This vented tank stores a chiller's water: high-purity or with 30% glycol, at 10 to 30 °C. No copper, brass or plain steel may touch it.

In mm, x is from the centreline, y from the case front, z from the floor. Wrapped in 6 of foam, it stands on a deck at z 348, between a side cover at x −157.8 and an electrics wall at x −8.5. The deck's left edge is turned up to z 365, with its inner face at x −155.5. Straps at x −127 and −37 are fixed at y 31 and 265.

At least 1.2 L must lie between the level marks, z 421.5 and 482.5. The level tube joins the front at x −70.5, z 376 and 502. Outlet and return are 3/8 NPT female: one down at (−117, 215), one in the rear at x −95, z 430.

The cap, thread 53 × 3, seats at (−82, 165), z 553.

Crate shocks reach 3 g with 3 L inside. 1,000 a year.

The marks are 61 mm apart, so 1.2 L needs a plan area of 19,700 mm². The tank measures 134 × 196 × 170 mm outside with 3 mm walls. Inside it is 128 × 190 mm, which gives 1.48 L between the marks and about 4 L in all. With its foam it is 146 mm wide, in a space of 149 mm, which narrows to 147 mm at the foot, beside the deck's turned-up edge.

HDPE bears both liquids and gives hardly anything off to pure water. Blow moulding makes the hollow body and its neck in one piece, with no glued seam to leak. Outer edges are rounded to 12 mm, because a blown wall thins in sharp corners.

The neck is 53 mm across for the cap's thread and rises 29 mm.

The ports are separate HDPE pieces, spin-welded into drilled holes: 22 mm for outlet and return, 12 mm for the two ends of the level tube. A 3/8 NPT thread cut in a 3 mm wall would have only two turns.

The part in FreeCAD (millimetres):

```python
"""Tank. The origin is the middle of its underside, which lies at x -82, y 148, z 354 in the case."""

import FreeCAD as App
import Part
from FreeCAD import Vector

Y, Z = Vector(0, 1, 0), Vector(0, 0, 1)
PLATE = 2
BASE_Z = 70
DECK_Z = 348
FLOOR_Z = BASE_Z + PLATE
FILL_Y = 165
SIGHT_X = -70.5
FOAM = 6
NECK = (53, 3)
TANK_AT = Vector(-82, 148, DECK_Z + FOAM)
TANK = (134, 196, 170)
TANK_R = 12
TANK_WALL = 3
NECK_H = 29
BOSS_SPUD = 22
PUMP_AT = Vector(-95, 240, FLOOR_Z)
PUMP_PORTS = 22
SPUD = 12
INLET_X = PUMP_AT.x - PUMP_PORTS
TANK_FRONT = TANK_AT.y - TANK[1] / 2
TANK_BACK = TANK_AT.y + TANK[1] / 2
NECK_Y = FILL_Y - TANK_AT.y
TANK_OUT_Y = 215
TANK_IN_X = -95
TANK_IN_Z = 430
SIGHT_ZS = (376, 502)

TANK_BARBS = [(Vector(SIGHT_X, TANK_FRONT, z), -Y) for z in SIGHT_ZS]
TANK_BOSSES = [(Vector(INLET_X, TANK_OUT_Y, TANK_AT.z), -Z), (Vector(TANK_IN_X, TANK_BACK, TANK_IN_Z), Y)]


def hole(point, axis, d, depth=12):
    return Part.makeCylinder(d / 2, depth, point - axis * (depth / 2), axis)


def rod(d, z0, z1, y=0):
    return Part.makeCylinder(d / 2, z1 - z0, Vector(0, y, z0))


def tank_body(inset=0):
    length, width, height = (size - 2 * inset for size in TANK)
    body = Part.makeBox(length, width, height, Vector(-length / 2, -width / 2, inset))
    body = body.makeFillet(TANK_R - inset, body.Edges)
    body = body.fuse(rod(NECK[0] - 2 * inset, TANK[2] / 2, TANK[2] + NECK_H, NECK_Y))
    # the circle where the neck meets the top
    root = Vector(0, NECK_Y, TANK[2] - inset)
    edges = [e for e in body.Edges if (e.CenterOfMass - root).Length < 1e-3]
    return body.makeFillet(1 + inset, edges)


TANK_HOLES = [
    (point - TANK_AT, axis, d)
    for places, d in ((TANK_BARBS, SPUD), (TANK_BOSSES, BOSS_SPUD))
    for point, axis in places
]

tank = tank_body().cut(tank_body(TANK_WALL))
for point, axis, d in TANK_HOLES:
    tank = tank.cut(hole(point, axis, d))

result = tank
Part.show(result)
```
